A welding robot's cast base is open underneath, and this part closes it against dust while a loop of motor cables, about 1 kg, slides on its upper side as the robot turns. The opening is round, 305 mm across. Inside it stand four bosses with M5 threads on a 284 mm circle, at 45° to the base's sides, and their faces lie 9 mm above the ground; nothing, screw heads included, may touch the ground. 1,000 are needed a year, for a dry workshop with some gear grease about.

The load is only about 10 N of cable, so height and cost settle this part. I take a flat disc of 2 mm mild steel, laser cut, which needs no tool. An M5 cap head stands 5 mm high, so 9 − 2 − 5 leaves 2 mm above the ground.

The disc is 300 mm across. That leaves about 2.5 mm all round to the cast wall, which is drafted and not machined. The disc is thus a cover and not a seal: dust that lies on the ground under it can pass the gap, but the base's machined foot stands on the ground all round the opening and keeps out most of the rest. Four 5.5 mm holes on the 284 mm circle match the bosses, with 5 mm of metal outside each hole. There are no ribs or folds, so the cables slide on a plain face. Zinc plating guards the steel and adds too little thickness to matter.

CAD program (CadQuery, mm):

```python
"""Base floor, drawn upside down: z = 0 is the upper face, which lies against the bosses, and the screw heads bear on z = 2."""

import cadquery as cq

CLEARANCE = {3: 3.4, 4: 4.5, 5: 5.5, 6: 6.6, 8: 9, 10: 11, 12: 13.5}  # ISO 273 medium

FLOOR_D = 300
FLOOR_SHEET = 2

result = (
    cq.Workplane("XY")
    .circle(FLOOR_D / 2)
    .extrude(FLOOR_SHEET)
    .faces(">Z")
    .workplane()
    .polarArray((FLOOR_D - 16) / 2, 45, 360, 4)
    .hole(CLEARANCE[5])
)
```
